Each drive rocker of our 300 kg carrier swings a few degrees on a 16 mm f7 pin that runs across the vehicle. I need the piece that holds one end of that pin under the chassis, two per pin, 800 a year.

Datum is the pin's axis, x rearward, z up. You seat against a steel pad whose underside is at z = 40, from x = -11 to 83. It is 8 mm thick, with M8 threads at x = 25 and 65. The two rows of threads are 85 mm apart across the vehicle; between them turns a hub 64 mm long over its bush flanges. A chassis wall crosses at x = -15 to -11, its lower edge at z = 42. The floor opening runs from x = -28 to 83, and nothing may hang below z = -35.

Loads on each piece are about 820 N upward, doubled over floor joints, and 2.4 kN fore and aft when the wheel is struck sideways. Rocker, pin and holders must drop out downward as one. Expect dust.

The pin has to come away with its holders, so each block is fixed from below and its pin hole is closed all round. I saw it from 60 x 20 mm S235 flat bar, 95 mm long, then drill and ream it in a jig that locates on the seat. It is zinc plated.

The wall just ahead of the pin leaves no place for a screw there, so both 9 mm holes are behind it, at 25 and 65 mm. The front end runs 20 mm ahead of the pin, 2 mm under the wall, so the pad bears directly above the pin and the upward load doesn't pry on the screws.

At 20 mm thick, the inner faces of a pair are 65 mm apart, 0.5 mm clear of the hub at each side. The holes keep 5.5 mm of wall. Two M8 screws at about 16 kN each hold 4.8 kN by friction at 0.15, twice the fore-and-aft load, so there are no dowels. Half-millimetre chamfers lead the pin in.

The model, in CadQuery:

```python
"""Pivot block. About the pin. A pair is set on the pin at the bench; with their four screws out, the whole rocker drops through the floor."""

import cadquery as cq

CLEAR = {3: 3.4, 4: 4.5, 5: 5.5, 6: 6.6, 8: 9}  # clearance holes to ISO 273
LEAD_IN = 0.5  # chamfer of bores and shaft ends
PIN_D = 16
PIVOT_BLOCK, BLOCK_RISE, BLOCK_SCREWS = (95, 20, 60), 40, 40  # from the pin up to the seat; pitch of the screws
BLOCK_NOSE = 20
BLOCK_SCREWS_AT = 45

block = (
    cq.Workplane("XY", origin=(PIVOT_BLOCK[0] / 2 - BLOCK_NOSE, 0, BLOCK_RISE - PIVOT_BLOCK[2]))
    .box(*PIVOT_BLOCK, centered=(True, True, False))
    .faces("<Y")
    .workplane(origin=(0, 0, 0))
    .hole(PIN_D)
    .edges("%CIRCLE")
    .chamfer(LEAD_IN)
    .faces(">Z")
    .workplane(origin=(BLOCK_SCREWS_AT, 0, 0))
    .rarray(BLOCK_SCREWS, 1, 2, 1)
    .hole(CLEAR[8])
)

result = block
```
